- Closes the rear end of a carriage beam that rises and falls 200 mm, and lets its hoses out.
- Beam: rectangular tube, 63.5 wide and 114.3 high, 3.2 mm wall, outer corners rounded to 6.4, cut square.
- Four 6 mm hoses and two 3 mm cables leave through one M32 x 1.5 gland with 8 mm of thread. Its axis is on the beam's centreline, 32 mm above mid-height, and its hexagon is 36 across flats.
- The hoses hang in a moving loop and tug on the gland at every stroke.
- Nothing may stand out beyond the tube's outline.
- 20 a year.

The gland needs a thread that a 3.2 mm tube wall could never give, so the cap is 9.5 mm S235 with the M32 x 1.5 tapped straight into it. That holds all 8 mm of the gland's thread and needs no nut inside the closed beam.

I make the plate 60.3 x 111.1 mm, 1.6 less than the tube on every side. Its edge then lands on the middle of the wall. The step left outside takes the weld bead, which stays within the tube's outline. Corners of 4.8 mm follow the tube's own.

With the gland 32 mm above the middle, 7.4 mm of metal remains between thread and top edge, and the hexagon still seats fully on the plate. The blank is laser-cut, then drilled and tapped.

The model, in CadQuery:

```python
"""Beam cap."""

import cadquery as cq

T10 = 9.53
WALL = 3.2
BEAM_W = 63.5
BEAM_H = 114.3
BEAM_TOP = 672
HOSE_WINDOW_Z = 647


cap = (
    cq.Workplane("XY")
    .rect(BEAM_W - WALL, BEAM_H - WALL)
    .extrude(T10)
    .edges("|Z")
    .fillet(1.5 * WALL)
    .faces(">Z")
    .workplane(origin=(0, 0, T10))
    .pushPoints([(0, HOSE_WINDOW_Z - BEAM_TOP + BEAM_H / 2)])
    .hole(32)  # M32 x 1.5, for the hoses' gland
)

result = cap
```
